- Job: all the push keys of an operator's console, pressed by finger many times a shift, sometimes with damp hands.
- Datum: middle of the console's face, x right, y up.
- Behind it: a circuit board 110 x 140 centred at (92, -5), with a low switch under each key's middle.
- In front: a panel 8 thick, its back 2 above the board.
- Panel openings:
  - seven 24.8 x 14.2 at x 54, from y 41 down at 16.8 pitch
  - 14.2 square at x 80, 96.8, 113.6 and 130.4, y 41 and 24.2; the first three also at y 7.4; one at (113.6, -9.4)
  - 31 x 14.2 at (88.4, -9.4); 14.2 x 31 at (130.4, -1)
  - 31.8 x 16.8 at (122, -37) and (122, -61)
- Passing through: 7 mm bosses at (54, 59), (130, 59), (86, -27), (86, -69); a 21 mm nut at (88, -48).
- 60 a year.

Twenty-three separate keys would need 23 springs. One silicone moulding gives keys, springs and a cover over the board together. Even at 60 a year I accept a mould, because it is a plain one: two halves that part at the web's underside.

The web is 2 mm thick and fills the gap between board and panel, so it can't shift. Round each key it thins to a 0.4 mm membrane, 1.1 mm wide, which lets the key sink and brings it back. Between neighbouring keys 1.2 mm of full web remains.

A key's rim hangs 1.6 mm above the board, which limits its travel. Inside the rim it is hollow to 2.6 mm, for the switch. The keys stand 5 mm proud of the panel with 0.4 mm of play all round at their foot, and taper 1.5° so that they leave the mould.

Holes of 8 and 24 mm clear the bosses and the nut.

Five grooves 2 mm wide and 0.5 mm deep run up the web's underside, one along each column of keys, and let the air under the keys out at the web's top and bottom edges. Ridges in the mould's lower half form them, and 1.5 mm of web remains over them. On a web without grooves, which lies flat on the board all round each key, a small key that sinks 1.6 mm squeezes the 500 mm³ of air under it to a third, which takes over 30 N; air that does leak out then holds the key down. With them, a key in the middle of the left column, pressed in 0.05 s, drives at most 650 mm³ out both ways through 1 mm² each, at 6.5 m/s. That takes less than 300 Pa, or about 0.1 N over the 410 mm² of key and membrane.

The part in CadQuery (millimetres):

```python
"""Key mat. All keys on one web; each hangs in a thin membrane, and is hollow over its switch. z = 0 is the board's front, 10 behind the console's face."""

import cadquery as cq

KEY_PITCH, KEY_GAP, KEY_TOP, KEY_WALL = 16.8, 3.4, 41, 8
SOFT_KEY_X, PAD_X, WIDE_KEY_X, KEY_SWITCH_AT = 54, 80, 122, (88, -48)
KEY = KEY_PITCH - KEY_GAP
KEYS = ([(SOFT_KEY_X, KEY_TOP - k * KEY_PITCH, 24, KEY) for k in range(7)]
        + [(PAD_X + i * KEY_PITCH, KEY_TOP - k * KEY_PITCH, KEY, KEY) for i, k in [(i, k) for k in range(3) for i in range(4) if (i, k) != (3, 2)] + [(2, 3)]]
        + [(PAD_X + 0.5 * KEY_PITCH, KEY_TOP - 3 * KEY_PITCH, KEY + KEY_PITCH, KEY), (PAD_X + 3 * KEY_PITCH, KEY_TOP - 2.5 * KEY_PITCH, KEY, KEY + KEY_PITCH)]
        + [(WIDE_KEY_X, y, 31, 16) for y in (-37, -61)])
KEY_BOARD, KEY_BOARD_AT, KEY_BOARD_HOLES, MAT_T = (110, 140), (92, -5), [(54, 59), (130, 59), (86, -27), (86, -69)], 2


def pads(z, shapes, depth, corner, taper=0):
    """Rounded rectangles (x, y, width, height) at height z, extruded upwards."""
    bodies = cq.Workplane("XY")
    for x, y, w, h in shapes:
        outline = cq.Sketch().rect(w, h).vertices().fillet(corner)
        bodies.add(cq.Workplane("XY", origin=(x, y, z)).placeSketch(outline).extrude(depth, taper=taper))
    return bodies


mat = (
    pads(0, [(*KEY_BOARD_AT, KEY_BOARD[0] - 4, KEY_BOARD[1])], MAT_T, 3)
    .union(pads(MAT_T, KEYS, KEY_WALL + 5, 1.5, taper=1.5))
    .cut(pads(0, [(x, y, w + 2.2, h + 2.2) for x, y, w, h in KEYS], MAT_T - 0.4, 2.6))
    .cut(pads(0, [(x, y, w - 2.4, h - 2.4) for x, y, w, h in KEYS], 2.6, 1))
    .cut(cq.Workplane("XY").pushPoints(KEY_BOARD_HOLES).circle(8 / 2).extrude(MAT_T))
    .cut(cq.Workplane("XY").pushPoints([KEY_SWITCH_AT]).circle(24 / 2).extrude(MAT_T))
)

# let the air out from under the keys
vents = [(x, KEY_BOARD_AT[1]) for x in (SOFT_KEY_X, *[PAD_X + i * KEY_PITCH for i in range(4)])]
mat = mat.cut(cq.Workplane("XY").pushPoints(vents).rect(2, KEY_BOARD[1] + 2).extrude(0.5))

result = mat
```
